A rod that keeps a robot's wrist level swings at each end on a pin that stands out from an iron boss on one side only. From the boss's face, the honed 40 mm bore goes at least 60 deep, with an M10 set screw entering it at 42; outward, the rod's eye runs from 8 to 52, and its spherical roller bearing, 30 × 62 × 25, from 17.5 to 42.5, held by an M30 × 1.5 shaft nut 7 wide. The rod loads the bearing's middle with up to 20 kN, over 12 million cycles, and 1,200 pins are needed a year.

An overhung pin is a bending job, so I keep the bearing as close to the boss as the eye's 8 mm gap allows and check both steps. Just outside the collar, 20 kN × 26 mm on 38 diameter gives 97 MPa. At the bearing's shoulder, 20 kN × 12.5 mm on 30 diameter gives 94. Neither step is wasted, and quenched and tempered 42CrMo4 suits such stresses over many cycles, provided that the corners are rounded. Left sharp, with the 0.1 mm or so that a tool leaves, they would see about 3.5 times as much, some 340 MPa, where this steel bears some 300 in reversed bending, and the pin could crack there. So it has a radius of 2 mm outside the collar, and of 0.6 mm under the collar and at the bearing, which clears the bore's lead-in and the bearing's own corner. The highest peak is then under the collar, where 20 kN × 30 mm on 40 diameter gives 95 MPa, and the small radius makes that about 230.

The pin is turned from bar, and shank and bearing seat are ground in one holding so that they share an axis. The shank is 56 long and 0.05 tight. A 48 mm collar stops it at the boss's face, and a groove 11 wide and 1.5 deep takes the set screw, which keeps the pin from creeping out. The bearing seat is 0.02 tight, and the thread starts past a relief groove.

CAD program (FreeCAD, mm):

```python
"""Levelling pin."""

import FreeCAD as App
import Part
from FreeCAD import Vector
import math

LEAD = 1
TIGHT = 0.02
PRESS = 0.05

# z runs out from the face that carries the pin
shank = 40
depth = 56
fit = PRESS
bearing = (30, 62, 25)
nut = (45, 7)  # outside, width
eye_width = 44
EYE_GAP = 8
NUT_PITCH = 1.5
LOCK_Z, LOCK_W, LOCK_DEPTH = 14, 11, 1.5  # the groove near a pin's inner end, in which a set screw stands


def revolved(profile):
    """Points (diameter, z) turned about the z axis."""
    points = [Vector(d / 2, 0, z) for d, z in profile]
    face = Part.Face(Part.makePolygon(points + points[:1]))
    return face.revolve(Vector(0, 0, 0), Vector(0, 0, 1), 360)


d, _, width = bearing
rod_bearing_z = EYE_GAP + (eye_width - width) / 2
seat = rod_bearing_z + width
tip = seat + nut[1] + 3

pin = revolved([
    (0, -depth),
    (shank + fit - 2 * LEAD, -depth), (shank + fit, LEAD - depth), (shank + fit, 0),
    (shank + 8 - 2 * LEAD, 0), (shank + 8, LEAD), (shank + 8, 4 - LEAD), (shank + 8 - 2 * LEAD, 4),
    (d + 8, 4), (d + 8, rod_bearing_z - LEAD), (d + 8 - 2 * LEAD, rod_bearing_z),
    (d + TIGHT, rod_bearing_z), (d + TIGHT, seat - 4),
    (d, seat - 4), (d, tip - LEAD), (d - 2 * LEAD, tip),
    (0, tip),
])

# root diameter, from, to
lock = LOCK_Z - depth
grooves = (
    (d - 1.6 * NUT_PITCH, seat - 4, seat - 4 + 3.15),
    (shank - 2 * LOCK_DEPTH, lock - LOCK_W / 2, lock + LOCK_W / 2),
)
for root, z0, z1 in grooves:
    pin = pin.cut(revolved([(root, z0), (root + 12, z0), (root + 12, z1), (root, z1)]))

# diameter, shoulder, radius
# the small radii clear the bore's lead-in and the bearing's corner
fillets = (
    (shank + fit, 0, 0.6),
    (d + 8, 4, 2),
    (d + TIGHT, rod_bearing_z, 0.6),
)
for diameter, z, r in fillets:
    corner = [e for e in pin.Edges if isinstance(e.Curve, Part.Circle)
              and math.hypot(2 * e.Curve.Radius - diameter, e.Curve.Center.z - z) < 0.001]
    pin = pin.makeFillet(r, corner)

result = pin
Part.show(result)
```
